A table tennis ball launcher carries its plastic ball store on a single upright steel tube. This piece joins the two. Datum: the tube's axis and the underside of the store, x to the right, y to the back.

- Below: a mild steel tube, 50 mm outside with a 2 mm wall, cut square. The joint to it is permanent, and tube and piece are powder coated together.
- The tube's inside must be able to breathe during joining and coating.
- Above: a flat plastic floor with four M6 threaded inserts at x ±50, y ±65, open downward. The store must come off from below with a hand key.
- A hatch plate under the floor begins at x = +68. Stay clear of it.
- Load: 100 N downward on the store's edge, at worst on a front corner at (±186, −212), 282 mm from the axis.
- Dry indoor use; 4,000 a year.

The joint to the tube is permanent, so I choose S235 plate, which welds readily to mild steel. The outline is flat and needs no bends, so a laser cuts it complete, holes included.

The plate is 126 by 156 mm. Its edge at x = 63 stays 5 mm clear of the hatch and leaves almost 10 mm of steel outside each 6.6 mm hole. Corners have a 12 mm radius.

Under the worst lean, the store bears on the plate's near corner and pulls on the far screw. Moments about that screw put 100 × 364 / 177 = 206 N on the corner, 70 mm outside the tube's wall, or 14.4 N m. If only a 50 mm width of the 6 mm plate carried it, the stress would be 14,400 / 300 = 48 MPa, far below yield at 235 MPa.

A 20 mm hole in the middle vents the tube.

The model, in CadQuery:

```python
"""Flange. Welded on the post; four M6 go up through it into the hopper's inserts, and free the hopper to stand on its feet.
The origin is on the tube's axis at the plate's underside, 6 mm below the brief's datum; z points up."""

import cadquery as cq

FLANGE_W, FLANGE_L, FLANGE_T, FLANGE_R, FLANGE_VENT_D = 126, 156, 6, 12, 20
FLANGE_X = 50
FLANGE_Y = 65
FLANGE_HOLE_D = 6.6
FLANGE_HOLES = [(x * FLANGE_X, y * FLANGE_Y) for x in (-1, 1) for y in (-1, 1)]

result = (
    cq.Workplane("XY")
    .rect(FLANGE_W, FLANGE_L)
    .extrude(FLANGE_T)
    .edges("|Z")
    .fillet(FLANGE_R)
    .faces(">Z")
    .workplane(origin=(0, 0, FLANGE_T))
    .hole(FLANGE_VENT_D)
    .pushPoints(FLANGE_HOLES)
    .hole(FLANGE_HOLE_D)
)
```
